- The sliding part of a sprung rear caster; it carries the ball and lets a small robot's tail sink on ramps.
- Heights are from the floor, at the lower stop.
- Ball: acetal, 10 mm, resting on the floor, pushed in from below, free to roll.
- Guide around it: bore 13.6 from height 8 to 14.5, then a step out to 15.6, open up to the deck at 22.
- Travel: 5 upward. The guide's step is the lower stop, the deck the upper one.
- Spring: 5 outside, on the axis, from height 14.5 to 23.5; pushes down with 0.9 N, rising to 1.5 N.
- Leaned on, the robot drives it against the deck with 24 N.
- 1 mm mat edges must pass below it.
- Dry indoor dust, no lubricant. 500 a year.

With only 0.9 N behind it, the plunger must slide freely, so it runs with 0.3 mm of play all round: a 13 mm body in the 13.6 bore and a 15 mm collar in the 15.6 one. It is printed in PA12 powder, which forms the closed ball socket without supports, and tumbled to smooth the sliding faces.

The collar does three jobs. Its lower face rests on the guide's step. Its top, at height 17, meets the deck after 5 mm. Its 5.6 mm bore keeps the spring upright.

The spring stands on a 1 mm floor. Pushed home, the 24 N goes from the ball into a 4 mm post and through that floor to the collar: 24 / (π × 4.6 × 1) = 1.7 MPa in shear, with ribs below to help. Four slit claws hold the ball behind a 9.2 mm mouth and stop 1.2 mm above the floor.

CAD program (FreeCAD, mm):

```python
"""Caster plunger. Its collar rests on the guide's step, and goes up as far as the deck; the spring stands inside the collar."""

import FreeCAD as App
import Part
from FreeCAD import Vector
from math import cos, radians, sin, sqrt

LOWER_Z = 22
CASTER_D = 13
BALL_D, BALL_PLAY, BALL_MOUTH_D, BALL_POST_D = 10, 0.25, 9.2, 4
CLAW_TIP, CLAW_ROOT, CLAW_ANGLE, CLAW_SLIT, CLAW_OFFSET = 1.2, 13.5, 30, 0.9, 1.9
TONGUE_TIP = 6.5
CLAW_ROOT_T, CLAW_WRAP = 3.2, 30  # the claws thicken inward above the ball
PLUNGER_TRAVEL = 5
PLUNGER_COLLAR_D = 15
PLUNGER_SEAT = CLAW_ROOT + 1
POCKET_D = 5.6
LEAD_IN = 0.3

ORIGIN, AXIS_Z = Vector(0, 0, 0), Vector(0, 0, 1)


def turned(profile):
    """A solid of revolution about z from (radius, height) corners."""
    points = [Vector(x, 0, z) for x, z in profile]
    face = Part.Face(Part.makePolygon(points + points[:1]))
    return face.revolve(ORIGIN, AXIS_Z, 360)


def ball_claws():
    """The part of a caster that holds the ball; the floor is z = 0."""
    r, room = CASTER_D / 2, BALL_D / 2 + BALL_PLAY
    lip = BALL_D / 2 - sqrt(room**2 - (BALL_MOUTH_D / 2) ** 2)
    wrap = (room * cos(radians(CLAW_WRAP)), BALL_D / 2 + room * sin(radians(CLAW_WRAP)))
    inside = [Vector(x, 0, z) for x, z in [
        (r, BALL_D / 2 + 1), (r, PLUNGER_SEAT), (0, PLUNGER_SEAT), (0, BALL_D), (BALL_POST_D / 2, BALL_D),
        (BALL_POST_D / 2 + 0.3, CLAW_ROOT), (r - CLAW_ROOT_T, CLAW_ROOT), wrap]]
    tip = [Vector(x, 0, z) for x, z in [
        (BALL_MOUTH_D / 2, lip), (BALL_MOUTH_D / 2 + 0.2, CLAW_TIP), (BALL_MOUTH_D / 2 + 0.95, CLAW_TIP)]]
    ball_arc = Part.Arc(inside[-1], Vector(room, 0, BALL_D / 2), tip[0]).toShape()

    # the outside of the claws bulges with a radius of 2 * r
    chord = inside[0] - tip[-1]
    sagitta = 2 * r - sqrt((2 * r) ** 2 - (chord.Length / 2) ** 2)
    outward = Vector(chord.z, 0, -chord.x) * (sagitta / chord.Length)
    outer_arc = Part.Arc(tip[-1], (tip[-1] + inside[0]) * 0.5 + outward, inside[0]).toShape()

    profile = Part.Wire(Part.makePolygon(inside).Edges + [ball_arc] + Part.makePolygon(tip).Edges + [outer_arc])
    claws = Part.Face(profile).revolve(ORIGIN, AXIS_Z, 360)
    # the seam of the turned faces lies in a slit
    claws = claws.rotated(ORIGIN, AXIS_Z, CLAW_ANGLE + 45 + 21)

    # four gaps part the claws; a short pointed tongue stays in each
    half = CLAW_OFFSET + CLAW_SLIT / 2
    outline = [
        (half + 0.6, 0), (half, BALL_D / 2 - 1), (half, CLAW_ROOT - 0.2), (half - CLAW_SLIT, CLAW_ROOT - 0.2),
        (half - CLAW_SLIT, TONGUE_TIP + 3), (0.5, TONGUE_TIP),
        (-0.5, TONGUE_TIP), (CLAW_SLIT - half, TONGUE_TIP + 3), (CLAW_SLIT - half, CLAW_ROOT - 0.2),
        (-half, CLAW_ROOT - 0.2), (-half, BALL_D / 2 - 1), (-half - 0.6, 0)]
    points = [Vector(BALL_POST_D / 2, y, z) for y, z in outline]
    gap = Part.Face(Part.makePolygon(points + points[:1])).extrude(Vector(r, 0, 0))
    for k in range(4):
        claws = claws.cut(gap.rotated(ORIGIN, AXIS_Z, CLAW_ANGLE + 45 + 90 * k))

    # a rib ties each tongue to the post that bears on the ball
    rib_l, rib_w = r - 1.4, 2 * (half - CLAW_SLIT) - 0.6
    rib = Part.makeBox(rib_l, rib_w, CLAW_ROOT - BALL_D + 0.5, Vector((r - rib_l) / 2, -rib_w / 2, BALL_D))
    ribs = [rib.rotated(ORIGIN, AXIS_Z, CLAW_ANGLE + 45 + 90 * k) for k in range(4)]
    return claws.multiFuse(ribs).removeSplitter()


top, r, pocket = LOWER_Z - PLUNGER_TRAVEL, PLUNGER_COLLAR_D / 2, POCKET_D / 2
collar = turned([(pocket, PLUNGER_SEAT), (r, PLUNGER_SEAT), (r, top - LEAD_IN), (r - LEAD_IN, top), (pocket + LEAD_IN, top), (pocket, top - LEAD_IN)])
plunger = ball_claws().fuse(collar).removeSplitter()

result = plunger
Part.show(result)
```
